A small air pump with a 38 mm motor lies in a plastic cradle inside a table unit, wrapped in a rubber sleeve whose wall is 3.4 mm as fitted and 30 mm long. Something must hold it down from above and squeeze that wall by 15 %, so that the pump neither hums through the case nor breaks loose when the parcel is dropped. Measured from the motor's axis, two 6 mm screw bosses stand 28 mm to each side with their tops 5 mm below it. They take 2.9 mm screws with 5.5 mm heads. The case wall is 36 mm away on one side, and a circuit board hangs 26 mm above. The squeezed rubber lifts each side with about 90 N, for years; 20,000 a year.

The squeeze must last, and plastic under steady load would creep, so I use a 1 mm strap of galvanised steel. Holes and outline are stamped in one stroke, then the feet are bent and the bow rolled.

The rubber should end up at 3.4 x 0.85 = 2.9 mm, which sets the bow's inner radius at 19 + 2.9 = 21.9 mm. Short straight legs carry it down to two flat feet, 5 mm below the axis. The feet meet the bosses as the squeeze is reached, so the screws can't overdo it. The top stands 22.9 mm above the axis, clear of the board.

The strap is 22 mm wide. From a screw head's edge to the middle of the leg's thickness is about 2.9 mm, so 90 N bends the foot with 260 N mm. The head holds only the foot's middle, so I count 5.5 + 2 x 2.9 = 11 mm of the width, which gives about 140 MPa. Plain galvanised sheet usually yields above 200 MPa, so the foot holds. The feet end 34 mm out, with 3.3 mm holes and 3 mm corners.

The part in CadQuery (millimetres):

```python
"""Pump clamp. Draws the sleeve down into its cradle; origin at the end of one foot."""

from math import sqrt
import cadquery as cq

PUMP_DECK = 22
CLEAR_D = 3.3
PUMP_Z = 27
MOTOR_D = 38
SLEEVE_D = 44
SLEEVE_BORE = 37
SQUEEZE = 0.15
SLEEVE_WALL = (sqrt(SLEEVE_D**2 - SLEEVE_BORE**2 + MOTOR_D**2) - MOTOR_D) / 2  # stretched over the motor
CLAMP_R = round(MOTOR_D / 2 + SLEEVE_WALL * (1 - SQUEEZE), 1)
STEEL, CLAMP_W, CLAMP_SCREW_Y, CLAMP_END = 1, 22, 28, 34
PLATE_R = 3

CLAMP_LEG = PUMP_Z - PUMP_DECK - 2 * STEEL
CLAMP_FOOT = CLAMP_END - CLAMP_R - 2 * STEEL

# The bent strap, seen along its folds (X)
clamp = (
    cq.Workplane("YZ")
    # underside
    .hLine(CLAMP_FOOT)
    .tangentArcPoint((2 * STEEL, 2 * STEEL))
    .vLine(CLAMP_LEG)
    .tangentArcPoint((2 * CLAMP_R, 0))
    .vLine(-CLAMP_LEG)
    .tangentArcPoint((2 * STEEL, -2 * STEEL))
    .hLine(CLAMP_FOOT)
    # and back over the top
    .vLine(STEEL)
    .hLine(-CLAMP_FOOT)
    .tangentArcPoint((-STEEL, STEEL))
    .vLine(CLAMP_LEG)
    .tangentArcPoint((-2 * (CLAMP_R + STEEL), 0))
    .vLine(-CLAMP_LEG)
    .tangentArcPoint((-STEEL, -STEEL))
    .hLine(-CLAMP_FOOT)
    .close()
    .extrude(CLAMP_W / 2, both=True)
)

clamp = clamp.edges("|Z and (<Y or >Y)").fillet(PLATE_R)

screws = (
    cq.Workplane("XY")
    .pushPoints([(0, CLAMP_END + side * CLAMP_SCREW_Y) for side in (-1, 1)])
    .circle(CLEAR_D / 2)
    .extrude(STEEL)
)

result = clamp.cut(screws)
```
